We need the barrel for a low-power microscope objective. It holds two finished lens groups in line and screws into a revolving nosepiece. Heights are from the mounting shoulder, z = 0, with the specimen at z = -60.

- Nosepiece: M25 x 0.75, thread no longer than 5 mm, shoulder seat 32.5 mm across. Neighbouring objectives sit 34 mm away.
- Front group: 14 mm diameter, 4 mm edge, flat side down at z = -42.8, domed side (1.5 mm high) up.
- Rear group: 18 mm diameter, 5 mm edge, flat side down at z = -20.
- Keep 17 mm free above the specimen.
- The groups must centre without adjustment and are cemented.
- Screwed in by hand and wiped with lens tissue; 400 a year.

Both lens seats and the thread must share one axis, so the barrel is a turned part. Brass C360 cuts a clean fine thread, and nickel plating stands the wiping.

The tip is at z = -42.9, which leaves 17.1 mm to the specimen and sets the front glass back 0.1 mm. The front bore is 14.03 mm and ends at a 13 mm opening. The dome rests on that opening's edge, and so centres itself. The rear group drops in from the top, through an 18.03 mm bore, onto a flat shoulder at z = -20 with 16 mm clear inside.

Outside, the barrel is 30 mm, for grip and 4 mm short of its neighbour's pitch. The nose tapers from 22 to 18 mm over its last 3 mm. The shoulder is 29 mm across. A 23.8 mm relief lets it seat flat, and the thread ends at 4.8 mm.

The part in build123d (millimetres):

```python
"""Objective 4x."""

from build123d import *

ARC = "arc"
PARFOCAL = 60
OBJECTIVES = {4: (-60, 17.1), 10: (0, 16), 20: (60, 2.1), 40: (120, 0.7)}  # power: place, working distance
LENS_PLAY = 0.03
CELL_SEAT = -48
CELL_RING = -6


def outline(*points):
    """A face through (u, v); (u, v, r) rounds the corner, (u, v, ARC) lies on an arc."""
    spots, edges = [Vector(p[:2]) for p in points], []
    for k, p in enumerate(points):
        after = (k + 1) % len(points)
        if ARC in p:
            edges.append(Edge.make_three_point_arc(spots[k - 1], spots[k], spots[after]))
        elif ARC not in points[after]:
            edges.append(Edge.make_line(spots[k], spots[after]))
    face = Face(Wire(edges))
    for p, spot in zip(points, spots):
        if p[2:] and p[2] not in (0, ARC):
            face = face.fillet_2d(p[2], [face.vertices().sort_by_distance(spot)[0]])
    return face


def profile(start, *steps, bore=()):
    """The (r, z) outline of steps (d, to z) or cones (d, d, to z) from z = start; outer corners and mouths are chamfered."""
    def side(rows):
        points, z = [], start
        for *d, end in rows:
            points += [p for p in ((d[0] / 2, z), (d[-1] / 2, end)) if p not in points]
            z = end
        return points
    ring = [Vector(p) for p in side(steps) + side(bore or [(0, steps[-1][-1])])[::-1]]
    points, hidden = [], [Vector(p) for p in side(bore)[1:-1]]
    for a, b, c in zip(ring[-1:] + ring, ring, ring[1:] + ring):
        u, v = b - a, c - b
        edge = min(0.3, u.length / 3, v.length / 3)
        square = b.X and b not in hidden and u.normalized().cross(v.normalized()).Z > 0.999
        points += [b - u.normalized() * edge, b + v.normalized() * edge] if square else [b]
    return [(p.X, p.Y) for p in points]


def turned(start, *steps, bore=()):
    revolve(Plane.XZ * outline(*profile(start, *steps, bore=bore)), Axis.Z)


def round_piece(start, *steps, bore=()):
    with BuildPart() as p:
        turned(start, *steps, bore=bore)
    return p.part


def front_seat(power):
    """The bore for a front group, which centres itself with its crown on the shoulder's edge"""
    tip, (d, clear) = OBJECTIVES[power][1] - PARFOCAL, (14, 13) if power < 20 else (6, 5)
    return [(d + LENS_PLAY, tip + 4.1 + 1.53 * (1 - (clear / d) ** 2)), (clear, tip + 7)]


def make_objective(power):
    """M25 objective: the shoulder is at z = 0, the thread runs from z = 1.3 to 4.8."""
    tip, mount = OBJECTIVES[power][1] - PARFOCAL, [(29, 0), (23.8, 1.3), (25, 4.8)]
    if power == 40:
        return round_piece(-52.5, (25, -49), (31.5, -5), *mount, bore=[(17.2, CELL_SEAT), (20, CELL_RING), (21, 4.8)])
    nose = [(18, 22, tip + 3), (30, -5)] if power < 20 else [(9, 23, -52.5), (25, -49), (31.5, -5)]
    return round_piece(tip, *nose, *mount, bore=[*front_seat(power), (16, -20), (18 + LENS_PLAY, 4.8)])


result = make_objective(4)
```
